Two air grippers, 90° apart, ride on this block, one of 300 a year, at a robot arm's end. Sizes are in mm from the tool axis and from the end face of the tube that carries the block. That tube is 76 across outside and 57 inside, with four M5 threads on a 66.5 circle and a 4 mm dowel. Both grippers are centred 35 ahead: one sits on a face 62 out, the other on a face 44 out, shifted 6 toward the first. Each has a 40 mm pilot, three M5 screws on a 56 circle and a 4 mm dowel at 28 radius, and weighs about 3 kg with its part. Four air tubes and a lead with a 10 mm plug arrive through the tube and must get out. A 44 x 14 mm switch box with two M3 screws, 36 apart, and a blow-off nozzle with M6 threads need places too.

Each gripper's position depends on faces that must be square to each other, so the block is milled from solid 6061-T6, 104 x 88 x 76 mm, and anodised.

A 3 mm recess centres it on the tube. Four M5 screws, 70 mm long, run right through from the front, with their heads sunk 12 mm, so the block comes off without touching the grippers. Dowels at the tube and at both grippers keep the angles when anything is changed.

Every kilogram here comes off the payload. A 54 mm pocket therefore hollows the block from behind and leaves a 6 mm front, in which two M6 threads take the nozzle. Further bores, 36 and 26 mm wide, lighten it under the grippers.

The lines leave through the two free sides, by a 16 mm hole and by one of 20 mm, which also lets the lead's plug through. The switch box has its threads on the side away from the second gripper.

The part in build123d (millimetres):

```python
"""Tool block. z = 0 is its rear face, 3 mm behind the tube's end face, and z points ahead."""

import math
from typing import NamedTuple
from build123d import *

AX, AY, AZ = Plane.YZ, Plane.ZX, Plane.XY  # ways along x, y and z; places across them are (y, z), (z, x) and (x, y)
CENTRE = [(0, 0)]


def polar(radius, angle):
    return radius * math.cos(math.radians(angle)), radius * math.sin(math.radians(angle))


def ring(d, count, first=0, about=(0, 0)):
    """Places on a bolt circle."""
    return [(about[0] + u, about[1] + v) for u, v in (polar(d / 2, first + k * 360 / count) for k in range(count))]


def grid(us, vs):
    return [(u, v) for u in us for v in vs]


def shifted(places, by):
    return [(u + by[0], v + by[1]) for u, v in places]


def corners(width, height, about=(0, 0)):
    """The four corners of a rectangle, anticlockwise."""
    return [(about[0] + u * width / 2, about[1] + v * height / 2) for u, v in ((1, -1), (1, 1), (-1, 1), (-1, -1))]


def discs(places, radius):
    return [(u, v, radius) for u, v in places]


class Holes(NamedTuple):
    """A pattern of holes along a way, from the level of their mouth to that of their end."""
    way: Plane
    at: list
    mouth: float
    end: float
    d: float
    kind: str = "drill"  # drill, ream, tap: through; blind ream, blind tap; bore: flat floor; seat: an H7 bore with a lead-in; groove: a ring of that outer size; slot: from one place to the other
    pitch: float = 0  # of a fine thread
    ramp: float = 0  # length of a seat's 30 degree lead-in for an O-ring


PITCH = {3: 0.5, 4: 0.7, 5: 0.8, 6: 1.0, 8: 1.25, 10: 1.5, 16: 2.0}  # ISO metric coarse
CLEAR = {3: 3.4, 4: 4.5, 5: 5.5, 6: 6.6, 8: 9, 10: 11, 16: 18}  # ISO 273 medium
LEAD_IN, RUN_OUT, REAM_STOCK, DRILL_POINT = 0.5, 3, 0.1, math.tan(math.radians(20))
RING_GROOVE = 2.4
ADAPTER_D = 76
BLOCK_CIRCLE = 66.5
BLOCK_BOLTS, BLOCK_PIN, GRIPPER_PIN = ring(BLOCK_CIRCLE, 4, 45), ring(BLOCK_CIRCLE, 1), [(28, 0)]  # dowels clock the block and each gripper
BLOCK_X, BLOCK_Y, BLOCK_HIGH, BLOCK_SINK, BLOCK_CORNER, BLOCK_POCKET = (-42, 62), (-44, 44), 76, 3, 6, (54, 70)
GRIPPER_PILOT = 40
GRIPPER_BOLTS = ring(56, 3, 60)
MOUNTS = [Plane((BLOCK_X[1], 0, BLOCK_HIGH / 2), (0, 0, -1), (1, 0, 0)), Plane((6, BLOCK_Y[0], BLOCK_HIGH / 2), (0, 0, -1), (0, -1, 0))]  # the grippers' faces on the block
BLOCK_REAR = (Holes(AZ, CENTRE, 0, BLOCK_SINK, ADAPTER_D, "seat"), Holes(AZ, CENTRE, BLOCK_SINK, BLOCK_POCKET[1], BLOCK_POCKET[0], "bore"), Holes(AZ, BLOCK_BOLTS, BLOCK_SINK, BLOCK_HIGH / 2, CLEAR[5]),
              Holes(AZ, BLOCK_PIN, BLOCK_SINK, BLOCK_SINK + 8, 4, "blind ream"))
BLOCK_FRONT = (Holes(AZ, BLOCK_BOLTS, BLOCK_HIGH, BLOCK_HIGH - 12, 10, "bore"), Holes(AZ, BLOCK_BOLTS, BLOCK_HIGH - 12, BLOCK_HIGH / 2, CLEAR[5]))
BLOCK_SPARES = Holes(AZ, grid((-16, 16), (0,)), BLOCK_HIGH, BLOCK_POCKET[1], 6, "tap")  # for a blow-off nozzle
SPLITTER_AT = (62, 36)
SPLITTER_BOLTS = grid((0,), (-18, 18))
SPLITTER_TAPS = Holes(AY, shifted(SPLITTER_BOLTS, SPLITTER_AT), BLOCK_Y[1], BLOCK_Y[1] - 9.5, 3, "blind tap")
BLOCK_MOUNTS = [(Holes(way, CENTRE, 0, -3, GRIPPER_PILOT, "seat"), Holes(way, GRIPPER_BOLTS, 0, -10.5, 5, "blind tap"), Holes(way, GRIPPER_PIN, 0, -7, 4, "blind ream")) for way in MOUNTS]
BLOCK_HOLLOWS = [Holes(way, CENTRE, -3, -deep, d, "bore") for way, (d, deep) in zip(MOUNTS, ((36, 44), (26, 26)))]  # they lighten the block under each gripper
BLOCK_EXITS = (Holes(AY, [(BLOCK_HIGH / 2, 0)], BLOCK_Y[1], 22, 16), Holes(AX, [(0, BLOCK_HIGH / 2)], BLOCK_X[0], -22, 20))  # for the tool lines; the larger lets the switch lead's plug through


def level(way, height):
    return way.offset(height)


def spot(way, place, height):
    return way.from_local_coords((*place, height))


def tangents(circles):
    """For each side of the hull round anticlockwise circles (u, v, r): the angle of its outward normal."""
    return [math.atan2(b[1] - a[1], b[0] - a[0]) - math.acos((a[2] - b[2]) / math.dist(a[:2], b[:2])) for a, b in zip(circles, circles[1:] + circles[:1])]


def hull(circles, grow=0.0):
    """The face that a taut band round the circles encloses."""
    if len(circles) == 1:
        return Face(Wire.make_circle(circles[0][2] + grow, Plane((*circles[0][:2], 0))))
    on = lambda c, a: (c[0] + (c[2] + grow) * math.cos(a), c[1] + (c[2] + grow) * math.sin(a))
    sides, edges = tangents(circles), []
    for k, c in enumerate(circles):
        come, go = sides[k - 1], sides[k]
        edges.append(Edge.make_three_point_arc(on(c, come), on(c, come + (go - come) % math.tau / 2), on(c, go)))
        edges.append(Edge.make_line(on(c, go), on(circles[(k + 1) % len(circles)], go)))
    return Face(Wire(edges))


def prism(way, circles, start, end, draft=0.0, edge=0.0):
    """The hull of the circles from one level to another; with draft it narrows toward the end, where edge rounds it."""
    foot, along = level(way, start) * hull(circles), way.z_dir * (end - start)
    foot = foot if foot.normal_at().dot(along) > 0 else -foot
    solid = Solid.extrude_taper(foot, along, draft) if draft else Solid.extrude(foot, along)
    return solid.fillet(edge, solid.faces().sort_by(Axis((0, 0, 0), along))[-1].edges()) if edge else solid


def pad(way, circles, start, end, draft=0.0, edge=0.0, mode=Mode.ADD):
    return add(prism(way, circles, start, end, draft, edge), mode=mode)


def rounded_box(width, height, radius, about=(0, 0)):
    """The circles whose hull is a rectangle with round corners."""
    return discs(corners(width - 2 * radius, height - 2 * radius, about), radius)


def spun(profile, way=AZ, at=(0, 0)):
    """The solid of a profile (radius, level) turned about a way; a third number rounds that corner."""
    points = [spot(way, (at[0] + p[0], at[1]), p[1]) for p in profile]
    outline = Face(Wire.make_polygon(points))
    for point, p in zip(points, profile):
        if len(p) > 2:
            outline = outline.fillet_2d(p[2], [min(outline.vertices(), key=lambda v: (Vector(v) - point).length)])
    return Solid.revolve(outline, 360, Axis(spot(way, at, 0), way.z_dir))


def turned(profile, way=AZ, at=(0, 0), mode=Mode.ADD):
    return add(spun(profile, way, at), mode=mode)


def tube(inner, outer, start, end, edge=0.0):
    """The profile of a ring or rod, with its outer edges broken."""
    step = math.copysign(edge, end - start)
    rim = [(outer / 2 - edge, start), (outer / 2, start + step), (outer / 2, end - step), (outer / 2 - edge, end)] if edge else [(outer / 2, start), (outer / 2, end)]
    return [(inner / 2, start), *rim, (inner / 2, end)]


def lead_in(h):
    """Width and length of the chamfer at a seat's mouth."""
    return (h.ramp * math.tan(math.radians(30)), h.ramp) if h.ramp else (LEAD_IN, LEAD_IN)


def hole_profile(h):
    """Radius and depth along one hole of a pattern."""
    r, depth = h.d / 2, abs(h.end - h.mouth)
    if h.kind == "seat":
        wide, long = lead_in(h)
        return [(r + wide, -1), (r + wide, 0), (r, long), (r, depth), (0, depth)]
    if h.kind.startswith("blind"):
        core, deeper = ((h.d - PITCH[h.d]) / 2, depth + RUN_OUT * PITCH[h.d]) if h.kind == "blind tap" else (r - REAM_STOCK, depth + 1)
        return [(r, -1), (r, depth), (core, depth), (core, deeper), (0, deeper + core * DRILL_POINT)]
    return [(r, -1), (r, depth), (0, depth)]


def holes(*patterns):
    """Cuts patterns of holes."""
    for h in patterns:
        if h.kind == "slot":
            pad(h.way, discs(h.at, h.d / 2), h.mouth, h.end, mode=Mode.SUBTRACT)
        elif h.kind == "groove":
            turned(tube(h.d - 2 * RING_GROOVE, h.d, h.mouth, h.end), h.way, h.at[0], Mode.SUBTRACT)
        else:
            into, profile = math.copysign(1, h.end - h.mouth), hole_profile(h)
            profile = [(0, 0)] + [(r, max(z, 0)) for r, z in (profile[1:] if h.kind == "seat" else profile)]
            add([spun([(r, h.mouth + into * z) for r, z in profile], h.way, place) for place in h.at], mode=Mode.SUBTRACT)


BLOCK_OUTLINE = rounded_box(BLOCK_X[1] - BLOCK_X[0], BLOCK_Y[1] - BLOCK_Y[0], BLOCK_CORNER, (sum(BLOCK_X) / 2, sum(BLOCK_Y) / 2))

with BuildPart() as block:
    pad(AZ, BLOCK_OUTLINE, 0, BLOCK_HIGH)
    holes(*BLOCK_REAR, *BLOCK_FRONT, BLOCK_SPARES, SPLITTER_TAPS, *BLOCK_MOUNTS[0], *BLOCK_MOUNTS[1], *BLOCK_HOLLOWS, *BLOCK_EXITS)

result = block.part
```
